- The wheel body of a toy crawler, at both ends of two axles.
- Datum: the tyre's inner side, z outward.
- Axle: plain 2 mm steel with 0.3 mm chamfers, ending at z = 5.6. A child presses the wheel on by thumb, and afterwards it must turn with the axle.
- A soft tyre, 26 mm across and 7 mm wide, goes on by hand. It must neither creep round nor come off.
- At the front, a rubber band runs on the axle up to z = -0.5, and the hub has to keep it there.
- Loads: 4 N on the wheel, 3.4 N mm of torque.
- The axle's end must not be exposed.
- Should look like a spoked wheel.
- 200,000 a year.

A thumb can't force a plain bore onto steel and have it grip every time, as both sizes vary. So the bore is 2.15 mm, looser than the axle, with three small ribs that stand in to 1.9 mm. They yield as the axle enters, at an estimated 35 N. Polypropylene is tough enough to give way there without cracking.

The bore is blind and leaves 1.4 mm of plastic over the axle's end. The boss stands 0.5 mm proud on the inside, so it borders the band's track.

The tyre sits on two steps, 21.4 mm across inside and 20 mm outside. Between them a ridge of 22.4 mm keeps it on, and five 3 mm gaps in the ridge stop it from creeping round.

The openings of the spoke pattern are recesses 2.7 mm deep over a closed web of 1.1 mm, so no finger or wire passes through. Five ribs stiffen the web from behind.

CAD program (CadQuery, mm):

```python
"""Hub."""

from math import radians, tan
import cadquery as cq

LEAD_IN = 0.3
DRAFT = 0.6
ROOT_R = 0.4  # inside corners of mouldings
OUT_L = 36.8
AXLE_L = 45
RIM_BACK = -1.2
STEP_W = 1.4
STEP_TOP = RIM_BACK - 0.8
BAND_X = OUT_L / 2 + STEP_TOP - STEP_W / 2
TYRE_W = 7
HUB_D, HUB_INNER_D, HUB_WALL = 20, 21.4, 1.1
RIDGE_D, RIDGE_Z, RIDGE_W, RIDGE_GAP = 22.4, 3.9, 1.2, 3  # under the tyre
HUB_WEB, HUB_BOSS_D, HUB_BOSS_PROUD = (3.2, 4.3), 5, 0.5
HUB_BORE, CRUSH_RIBS, CRUSH_D, CRUSH_R, CRUSH_L = 2.15, 3, 1.9, 0.3, 4  # ribs in the bore yield to the plain axle under a thumb, about 35 N
SPOKES, RIB_T, RIB_H = 5, 0.9, 2.6
SPOKE_WINDOW = [(3.3, 0), (6.4, 2.4), (9.2, 1.3)]  # half of a window
SPOKE_FORK = [(2.4, 0.5), (6.9, 0.5), (9.2, 3.8)]  # half of the gap in a forked spoke
HUB_IN = BAND_X + STEP_W / 2  # the ends of the hubs' bosses
WHEEL_IN = HUB_IN + HUB_BOSS_PROUD
SLOPE = tan(radians(DRAFT))


def mirrored(half):
    """A closed outline from its half above the x axis."""
    return [(x, -y) for x, y in half if y] + half[::-1]


def turned(points):
    """A solid turned round the z axis from its half section."""
    return cq.Workplane("XZ").polyline(points).close().revolve(360, (0, 0, 0), (0, 1, 0))


def blind_bore(d, depth, mouth, slope=0):
    """A hole for a shaft, from its floor up, with a chamfer at its mouth."""
    return turned([(0, 0), (d / 2, 0), (d / 2 + depth * slope, depth - LEAD_IN), (d / 2 + mouth, depth), (0, depth)])


def tyre_seat():
    """The half section of the hub's two seats, from the inner side out. Both are drafted from the ridge."""
    inner, outer = HUB_INNER_D / 2, HUB_D / 2
    return [(inner, 0), (inner + RIDGE_Z * SLOPE, RIDGE_Z), (outer + (TYRE_W - RIDGE_Z) * SLOPE, RIDGE_Z), (outer, TYRE_W)]


def ridge():
    """A broken ridge round the hub: the tyre snaps over it, and its gaps carry the torque."""
    return (
        cq.Workplane("XY", origin=(0, 0, RIDGE_Z))
        .circle(RIDGE_D / 2)
        .circle(HUB_D / 2 - 0.5)
        .extrude(-RIDGE_W)
        .polarArray(RIDGE_D / 2, 180, 360, SPOKES)
        .rect(RIDGE_D / 4, RIDGE_GAP)
        .cutBlind(-RIDGE_W)
    )


rim, floor = HUB_D / 2, AXLE_L / 2 - WHEEL_IN
hub = (
    turned([
        (0, -HUB_BOSS_PROUD), (HUB_BOSS_D / 2, -HUB_BOSS_PROUD), (HUB_BOSS_D / 2 + TYRE_W * SLOPE, HUB_WEB[0]),
        (HUB_INNER_D / 2 - HUB_WALL - LEAD_IN, HUB_WEB[0]), (HUB_INNER_D / 2 - HUB_WALL, 0), *tyre_seat(), (0, TYRE_W),
    ])
    .edges().filter(lambda e: abs(e.Center().z - HUB_WEB[0]) < 0.01).fillet(ROOT_R)
    .edges(">Z").chamfer(LEAD_IN)
    .union(ridge())
)

bore = blind_bore(HUB_BORE, floor + HUB_BOSS_PROUD, LEAD_IN, SLOPE)
hub = hub.cut(bore.rotate((0, 0, 0), (1, 0, 0), 180).translate((0, 0, floor)))

crush_rib = turned([
    (0, floor - CRUSH_L - 1), (CRUSH_R / 4, floor - CRUSH_L - 1), (CRUSH_R, floor - CRUSH_L), (CRUSH_R, floor), (0, floor),
])
hub = hub.union(
    cq.Workplane("XY")
    .polarArray(CRUSH_D / 2 + CRUSH_R, 0, 360, CRUSH_RIBS)
    .eachpoint(lambda loc: crush_rib.val().moved(loc))
)

web_top = cq.Workplane("XY", origin=(0, 0, HUB_WEB[1]))
inside = web_top.circle(rim - HUB_WALL).extrude(TYRE_W - HUB_WEB[1])
for half, start in ((SPOKE_WINDOW, 0), (SPOKE_FORK, 180)):
    gap = (
        cq.Workplane("XY", origin=(0, 0, HUB_WEB[1]))
        .polyline(mirrored(half))
        .close()
        .extrude(TYRE_W - HUB_WEB[1])
        .intersect(inside)
    )
    for i in range(SPOKES):
        hub = hub.cut(gap.rotate((0, 0, 0), (0, 0, 1), start + i * 360 / SPOKES))

hub = hub.union(
    cq.Workplane("XY", origin=(0, 0, HUB_WEB[0]))
    .polarArray((rim + HUB_BOSS_D / 2) / 2 - LEAD_IN, 180, 360, SPOKES)
    .rect(rim - HUB_BOSS_D / 2, RIB_T)
    .extrude(-RIB_H)
)

result = hub
```
